Please design the cable terminal for a 200 A outdoor meter socket: 80,000 a year, one shape for left and right. It joins a cable 4.7 to 14.6 mm across to a tinned copper jaw.

Measure from the jaw's M6 bolt and the insulating block's floor. The jaw sits 6 mm above the floor; a 10 mm clamping sleeve ends level with it. The terminal points 45 degrees off upright, to either hand. Two jaw pips, 3 mm wide and 0.8 high, lie 7 mm above and below the bolt.

Behind the bolt the block's pocket is 25.6 mm wide and 10.2 long; its last 5.2 mm is a slot 12.5 deep. Ahead, a thin wall 13.7 mm off the centre line must stay unloaded. The block ends 16.6 mm ahead of the bolt.

The cable crosses squarely, from either side. Its M14 x 1.5 x 20 screw takes 31 N·m; bending adds 150 N sideways.

The terminal must carry 200 A and pass 31 N·m into the block without touching the thin wall.

Tang, rib and cable bore all run the same way, so one extruded section holds them. It is 6061-T6 aluminium, sawn 25 mm wide, drilled, tapped, and tinned to keep oxide out of the joints. Copper would weigh 8.9 / 2.7 = 3.3 times as much.

- **Tang:** 6 mm thick. At the 6.6 mm bolt hole it has (25 - 6.6) x 6 = 110 mm², or 1.8 A/mm². Its flank clears the thin wall by 1.2 mm.
- **Rib:** 4.8 mm thick and 12 mm deep, in the slot. It presses 6 x 31,000 / (12 x 25²) = 25 MPa at its ends.
- **Bore:** 16 mm, open at both ends, with at least 3 mm of wall. Its floor lies 23.5 mm down, so a flush screw leaves 3.5 mm and still grips the thinnest cable.
- **Head:** starts 18 mm from the bolt, clear of the block.
- **Pip holes:** four, so either hand finds its pair.

The model, in OpenSCAD:

```openscad
// Lug. Origin on the bolt's axis at the top face, where the jaw sits, 6 mm above the block's floor; X runs toward the cable, Z out of the block.

$fn = 96;

JAW_PIP_AT = 7;  // two pips under the foot key the jaw upright on its lug
PIP_HOLE = 3.1;
PIP_HOLE_DEEP = 2;
LUG_ANGLE = 45;
LUG_W = 25;
LUG_TAIL = 10;
LUG_END = 40;
TANG = 6;
LUG_HEAD = 22;
LUG_SIDE = 21;
LUG_DEEP = 26.5;
BORE_D = 16;
BORE_DEEP = 15.5;
BORE_AT = LUG_END - LUG_HEAD / 2;
SET_D = 14;
SET_SINK = 15;
KEY_W = 4.8;
KEY_H = 12;
M6_CLEAR = 6.6;
DRAFT = 0.5;
NECK_R = 1;
eps = 0.01;

function arc(at, r, from, to, steps) =
    [for (i = [0:steps]) let (a = from + (to - from) * i / steps) at + r * [cos(a), sin(a)]];

module lug_section() {
    neck = LUG_END - LUG_HEAD;
    key = KEY_W - LUG_TAIL;
    lean = KEY_H * tan(DRAFT);

    // round underside of the head, from its width and its sag
    sag = LUG_DEEP - LUG_SIDE;
    head_r = (pow(LUG_HEAD / 2, 2) + pow(sag, 2)) / (2 * sag);
    half = asin(LUG_HEAD / 2 / head_r);

    difference() {
        polygon(concat(
            arc([neck - NECK_R, -TANG - NECK_R], NECK_R, 0, 90, 24),
            [
                [key, -TANG],
                [key - lean, -TANG - KEY_H],
                [lean - LUG_TAIL, -TANG - KEY_H],
                [-LUG_TAIL, -TANG],
                [-LUG_TAIL, 0],
                [LUG_END, 0]
            ],
            arc([BORE_AT, head_r - LUG_DEEP], head_r, half - 90, -half - 90, 48)
        ));
        translate([BORE_AT, -BORE_DEEP])
            circle(d = BORE_D);
    }
}

// hole down from the top face
module hole(d, deep) {
    translate([0, 0, -deep])
        cylinder(d = d, h = deep + eps);
}

difference() {
    rotate([90, 0, 0])
        linear_extrude(LUG_W, center = true)
            lug_section();

    hole(M6_CLEAR, TANG + eps);

    for (i = [0:3])  // one pair for each hand
        rotate([0, 0, LUG_ANGLE + 90 * i])
            translate([JAW_PIP_AT, 0, 0])
                hole(PIP_HOLE, PIP_HOLE_DEEP);

    translate([BORE_AT, 0, 0]) {
        hole(SET_D, BORE_DEEP);
        translate([0, 0, -SET_SINK / 2])
            cylinder(r1 = 0, r2 = SET_SINK / 2 + eps, h = SET_SINK / 2 + eps);
    }
}
```
